Three joints of a wrapping robot each turn on two 6206 ball bearings (30 × 62 × 16 mm, inner ring 40 mm outside). We need the piece that holds the inner rings apart while an M10 screw clamps the stack with up to 25 kN.

- The bearings' outer faces are 91 mm apart, and their outer rings sit on shoulders 59 mm apart.
- The shaft is 30 mm, with a lead of at least 1 mm a side at its tip. It is pushed in last, through both bearings.
- Between the bearings the housing's bore is 37 mm.

The piece turns with the shaft and must not touch the housing. The joints swing slowly. Their bearings are sealed, but two of the housings have a window between the bearings, 30 mm wide, where a link passes 19.5 mm from the axis. 900 a year.

The length is the only size that matters: 91 − 2 × 16 = 59 mm, the same as between the outer rings' shoulders, so clamping doesn't load the balls sideways. I face it to length from steel tube and zinc it.

The outside is 35 mm, which leaves 1 mm all round in the 37 mm bore. The bore is 31 mm, 0.5 mm clear of the shaft all round. Before the shaft goes in, the sleeve lies on the bottom of the housing, 1 mm low. Its edge is then 14.5 mm from the axis, and the shaft's lead of 1 mm gets under it and lifts it by 0.5 mm. Clamped there, 0.5 mm off the middle, it still clears the housing by 0.5 mm and the link by 1.5 mm. A thinner outside would drop further and could block the shaft.

The 2 mm wall has 207 mm² of section. At 25 kN that is 121 MPa, about half the yield of S235.

The model, in CadQuery:

```python
"""Bearing sleeve. Between the inner rings of two 6206."""

import cadquery as cq

COLUMN_HALF = 45
B6206 = (30, 62, 16, 40)
BOSS_BORE = 37
BEARING_PROUD = 0.5
BEARING_SPAN = 2 * (COLUMN_HALF + BEARING_PROUD)


def make_ring(bore, outside, length):
    """Washers, shims and spacer sleeves."""
    return cq.Workplane("XY").circle(outside / 2).circle(bore / 2).extrude(length)


result = make_ring(B6206[0] + 1, BOSS_BORE - 2, BEARING_SPAN - 2 * B6206[2])
```
